A printer's upper unit, about 43 kg, is lowered by hand onto its wheeled base. Its drive box must find its place on top of the base's side rails and stay there.

Measurements are from the top edge of a rail's outer face:
- The rail has an 8 mm T-slot along that face, centred 15 mm down.
- The box side stands 0.5 mm inside the face. It is flat for the first 49 mm up; above that, screw heads stick out.
- The box is 250 mm deep. Its rear 190 mm stand on the rail, its front 60 mm on a cross beam.

Requirements:
- Locate the box sideways at each rail, and let it lift straight out without tools.
- Take 150 N outward at the top edge when the unit is set down crooked.
- Add little to the machine's width.
- One design for left and right, 600 a year.

A flat plate on the rail's outer face does the job, since the box side lies only 0.5 mm further in. I laser cut it from 3 mm S355 and powder coat it. With no bends, the same piece serves either side.

The lower part is a bar 137 mm long and 25 mm high, inside the rail's 30 mm. Two 7 mm holes, 111 mm apart, lie on the slot line and take M6 screws into slot nuts.

A tab 103 mm long rises 37 mm above the rail, which keeps it 12 mm below the screw heads on the box. At the rail's top edge, 150 N × 37 mm bends a section of 103 × 3² / 6 = 155 mm³, so the stress is 36 MPa while the whole tab shares the load. A crooked box can press on one end, where about 37 mm of the tab works: 37 × 3² / 6 = 55.5 mm³ and 100 MPa. This steel yields at 355 MPa.

The screw line fares worse. The lever there is 52 mm, which makes 7.8 N m, and only the two screws hold the bar. The tab's front end lies 9 mm beyond the front screw, so with the load there this screw takes 120 / 111 of the moment, or 8.4 N m. About 38 mm of the bar works with that screw: 13 mm to the end and some 25 mm inward. Less the hole, that is 31 × 3² / 6 = 46.5 mm³ and about 181 MPa, about half the yield. This place sets both the sheet and the steel. DC01 may start to yield at 140 MPa, so it would fall short even at 3 mm. At 2 mm the stress would be about 408 MPa, and the strap could stay bent after 150 N in either steel.

CAD program (CadQuery, mm):

```python
"""Box strap. x = 0 is the middle of its thickness, y = 0 the rear of the box (its front is at -250), z = 0 the rail's top edge."""

import cadquery as cq

CELL = 30
STRAP_T, STRAP_BAR, STRAP_TAB, STRAP_SCREWS = 3, (-186, -49, -27), (-182, -79, 37), (-173, -62)  # S355 sheet; the front screw's share of the load sets its thickness

(y0, y1, low), (y2, y3, high) = STRAP_BAR, STRAP_TAB
strap = (
    cq.Workplane("YZ")
    .polyline([(y0, low), (y1, low), (y1, -2), (y3, -2), (y3, high), (y2, high), (y2, -2), (y0, -2)])
    .close()
    .extrude(STRAP_T / 2, both=True)
    .edges("|X")
    .fillet(1.5)
    .faces(">X")
    .workplane(origin=(0, 0, 0))
    .pushPoints([(y, -CELL / 2) for y in STRAP_SCREWS])
    .hole(7)
)

result = strap
```
